An ultrasonic fogger works in an upright PVC tube that hangs inside a tank of dilute hypochlorous acid or hydrogen peroxide. We need the tube's removable bottom, 200 a year. The tube is 125 mm outside and bored to 120.5 mm for 11 mm from its lower end, with four 4.5 mm side holes 5 mm above that end. On the bottom stands an atomizer of 0.62 kg, on three feet with M4 threads 9 mm deep, 36 mm from the axis. From below, a PVC pipe of 20 mm outside and 16 mm inside diameter brings 3 L/min up the axis and carries a small pump. Liquid stands 83 mm above the tube's end; a slight leak only returns to the tank.

PVC withstands both liquids and can be cemented to the pipe, so I turn the floor from PVC bar. It must come out for service, which rules out cementing it into the tube.

A spigot 10 mm high and 120.3 mm across enters the bore, and a 4 mm rim stops against the tube's end. I leave out a seal. Through an even gap of 0.1 mm, 9 mm long below the spigot's chamfer, under about 820 Pa, some 0.17 L/min escapes. If the spigot lies against one side of the bore, it is up to 2.5 times as much, 0.43 L/min, which the pump's 3 L/min still covers seven times.

Four M4 threads run in from the side, 11 mm deep, level with the tube's holes. They end well outside the atomizer's screw circle. Three 4.5 mm holes pass the atomizer's screws from below, through 14 mm of solid PVC.

The pipe is cemented into a socket 7 mm deep. Above it the bore narrows to 16 mm, equal to the pipe's own, so the shoulder sets the pipe's depth without choking the flow.

The part in build123d (millimetres):

```python
"""Cup floor."""

import math
from build123d import *

TOP_Z = 732
BOND = 0.15  # play on the diameter of a cemented seat
CLEAR = {3: 3.4, 4: 4.5, 5: 5.5, 6: 6.6}  # clearance holes, ISO 273 medium
CORE = {4: 3.3, 6: 5}  # tap drills
CORE_PAST = 3  # of a blind thread's end
LEAD = 0.5  # lead-in chamfer
CUP_D = 125
CUP_SEAT_D = 120.5  # both ends of the tube are bored true
FLOOR_RIM, FLOOR_SPIGOT, FLOOR_PLAY, FLOOR_TAP, RISER_SEAT = 4, 10, 0.2, 11, 7  # four screws free the floor with the atomizer on it
ATOMIZER_SCREW_R = 36
RISER_D = 20
RISER_WALL = 2


def tan(degrees):
    return math.tan(math.radians(degrees))


def polar(r, degrees):
    return r * math.cos(math.radians(degrees)), r * math.sin(math.radians(degrees))


def circle_of(r, count, start=0):
    return [polar(r, start + 360 * k / count) for k in range(count)]


ATOMIZER_SCREWS = circle_of(ATOMIZER_SCREW_R, 3, 90)
FLOOR_SCREWS = [Rot(0, 0, a) * Pos(CUP_D / 2, 0, FLOOR_SPIGOT / 2) * Rot(0, 90, 0) for a in range(0, 360, 90)]
FLOOR_SEAT_R = (CUP_SEAT_D - FLOOR_PLAY) / 2
FLOOR_TAPS = [place * Pos(0, 0, FLOOR_SEAT_R - CUP_D / 2) for place in FLOOR_SCREWS]
FLOOR_OUTSIDE = [(FLOOR_SEAT_R - 1, FLOOR_SPIGOT), (FLOOR_SEAT_R, FLOOR_SPIGOT - 1), (FLOOR_SEAT_R, 0), (CUP_D / 2, 0), (CUP_D / 2, -FLOOR_RIM)]
FLOOR_BORE = [((RISER_D + BOND) / 2 + LEAD, -FLOOR_RIM), ((RISER_D + BOND) / 2, LEAD - FLOOR_RIM), ((RISER_D + BOND) / 2, RISER_SEAT - FLOOR_RIM), (RISER_D / 2 - RISER_WALL, RISER_SEAT - FLOOR_RIM)]


def drill(points, d):
    """Through holes along z in the part that is being built."""
    with BuildPart(mode=Mode.PRIVATE) as holes:
        with Locations(*points):
            Cylinder(d / 2, 2 * TOP_Z + 20)
    return holes.part


def turned(*points):
    """A half section turned about z."""
    with BuildPart(mode=Mode.PRIVATE) as solid:
        with BuildSketch(Plane.XZ):
            Polygon(*points, align=None)
        revolve(axis=Axis.Z)
    return solid.part


def blind_thread(places, d, depth):
    """Threads that run down the z of their places, each with its core hole and drill point."""
    r, end = CORE[d] / 2, -depth - CORE_PAST
    with BuildPart(mode=Mode.PRIVATE) as holes:
        with Locations(*places):
            add(turned((0, 0), (d / 2, 0), (d / 2, -depth), (r, -depth), (r, end), (0, end - r / tan(59))))
    return holes.part


with BuildPart() as floor:
    add(turned(*FLOOR_OUTSIDE, *FLOOR_BORE, (RISER_D / 2 - RISER_WALL, FLOOR_SPIGOT)))
    add(drill(ATOMIZER_SCREWS, CLEAR[4]), mode=Mode.SUBTRACT)
    add(blind_thread(FLOOR_TAPS, 4, FLOOR_TAP), mode=Mode.SUBTRACT)

result = floor.part
```
